- Function: fixed seat for the coil spring that keeps a rubber track taut on a beach tug.
- Place: a ledge of 6 mm steel, 56 mm wide, beside the upright wall of a tub. Datum: the inside corner of ledge and wall, which has a weld seam along it.
- An M20 bolt runs lengthwise, 33 mm out from the wall and 30 mm above the ledge. It slides through the part and tilts by up to 2.5 degrees, most when the track is worn.
- The spring surrounds the bolt, 38 mm outside diameter, and presses on the part's rear face. A stop tube inside it, 24 mm outside and 21 mm bore, meets the same face at the end of travel.
- Spring force: 1.5 kN as set, 2.5 kN fully pressed.
- A switch box hangs 74 mm above the ledge.
- Sand and salt water reach everything here.
- Two per tug, 80 a year.

The spring pushes square on the part, so it is an upright plate across the ledge, welded to ledge and wall. It is laser-cut from 8 mm S355.

At 2.5 kN, 30 mm up, the ledge's weld line alone would carry 75,000 N mm. Over 50 mm of plate that is about 140 MPa, and the tub's wall takes part of it.

The plate is 56 mm wide and 54 mm high. Beyond the spring's 19 mm radius this leaves 4 mm at the outer edge and 5 mm at the top. The free corner is rounded to 15 mm and still backs the whole coil.

The hole is 21 mm, which lets the bolt slide and tilt and still backs the stop tube. A 6 mm chamfer clears the weld seam in the corner, and a 30 mm tenon through the ledge sets the position.

The part in build123d (millimetres):

```python
"""Abutment. Seats the spring; the bolt passes it with room to rock."""

from build123d import *

TENON_L = 30
BELLY_Z = 68
FLOOR_T = 6
FLOOR_Z = BELLY_Z + FLOOR_T
TUB_Y = 136
LEDGE_Y = 192
TENSION_Y = 169
TENSION_Z = 104
ABUTMENT_T = 8
ABUTMENT_W = LEDGE_Y - TUB_Y
ABUTMENT_H = 54
ABUTMENT_HOLE = 21
SEAM_RELIEF = 6

with BuildPart() as abutment:
    with BuildSketch() as face:
        Rectangle(ABUTMENT_W, ABUTMENT_H, align=Align.MIN)
        chamfer(face.vertices().sort_by_distance((0, 0, 0))[0], SEAM_RELIEF)
        fillet(face.vertices().sort_by_distance((ABUTMENT_W, ABUTMENT_H, 0))[0], 15)
        with Locations((ABUTMENT_W / 2, 0)):
            Rectangle(TENON_L, 2 * FLOOR_T)
    extrude(amount=ABUTMENT_T)
    with Locations((TENSION_Y - TUB_Y, TENSION_Z - FLOOR_Z)):
        Hole(ABUTMENT_HOLE / 2)

result = abutment.part
```
